On a robot's fibre spooler, a fixed eye guides the fibre through an open frame. This part hangs the guide in the frame's side opening, yet the crew must still see the fibre and reach it with their fingers. From the opening's datum point, the frame's side reaches 70 mm left and right, 25 mm down and 29 mm up; the opening itself reaches 42 mm to each side, 20 mm down and 22 mm up. M5 threads, 9 mm deep, lie 52 mm to each side at heights -11 and +3 mm. The guide's back is flush with the frame's side, and it has two M3 threads 36 mm to the right at heights -6 and +6. Its eye lies 25 mm inside and runs from the datum to 41 mm right, where the fibre can pull sideways with 20 N. The opening goes right through the frame, which is 50 mm deep. The winder's motor stands in it from 29 to 7 mm left of the datum, between this side and the fibre. Outdoor use, 300 a year.

Guide and frame end in the same plane, so a flat plate across the opening joins them. It is laser-cut from 1.9 mm 5052-H32, 128 x 50 mm, and stays inside the frame's outline all round.

A window of 60 x 39 mm shows little of the fibre: motor and guide leave a gap of 7 mm between them, too narrow for a finger. The crew see and reach the fibre from the frame's far side, which stays open; there 42 mm of it lie free to the left of the guide. The window ends 30 mm to the right of the datum, so a strip remains there for the guide's two 3.4 mm holes. The guide is held only 6 mm from the frame's edge, and the plate hardly bends.

The pull of 20 N bends the plate most when it acts straight out of the opening at the eye's left mouth, 52 mm from the frame's screws: 20 × 52 = 1040 N mm. Even if only 20 mm of the strip's height carries it, the stress is 1040 / (20 × 1.9² / 6) = 86 MPa, well below the sheet's yield. Four 5.5 mm holes take the frame's screws.

CAD program (FreeCAD, mm):

```python
"""Fibre plate."""

import FreeCAD as App
import Part
from FreeCAD import Vector

CLEAR = {2: 2.4, 2.5: 2.9, 3: 3.4, 4: 4.5, 5: 5.5, 6: 6.6, 8: 9.0}
THIN = 1.9
SIDES = (-1, 1)


def corners_of(a, b):
    return [(i * a, j * b) for i in SIDES for j in SIDES]


WINDER_X, WINDER_Y, WINDER_HIGH = (240, 380), (-62, -12), 54
WINDER_HOLES = corners_of(52, 7)


def block(x0, x1, y0, y1, z0, z1, r=0):
    box = Part.makeBox(x1 - x0, y1 - y0, z1 - z0, Vector(x0, y0, z0))
    if not r:
        return box
    upright = [e for e in box.Edges if abs(e.Vertexes[0].Z - e.Vertexes[1].Z) > 1e-6]
    return box.makeFillet(r, upright)


def drill(shape, places, d, depth):
    return shape.cut([Part.makeCylinder(d / 2, depth, p - Vector(0, 0, depth)) for p in places])


WINDER_HALF = ((WINDER_X[1] - WINDER_X[0]) / 2, (WINDER_Y[1] - WINDER_Y[0]) / 2)
WINDER_MID = 25
WINDER_WINDOW = 30


def make_fibre_plate():
    plate = block(6 - WINDER_HALF[0], WINDER_HALF[0] - 6, -WINDER_MID + 2, WINDER_HIGH - WINDER_MID - 2, 0, THIN, 4)
    plate = plate.cut(block(-WINDER_WINDOW, WINDER_WINDOW, -18, 21, 0, THIN, 4))
    plate = drill(plate, [Vector(x, z - 4, THIN) for x, z in WINDER_HOLES], CLEAR[5], THIN)
    plate = drill(plate, [Vector(WINDER_WINDOW + 6, z, THIN) for z in (-6, 6)], CLEAR[3], THIN)
    return plate


result = make_fibre_plate()
Part.show(result)
```
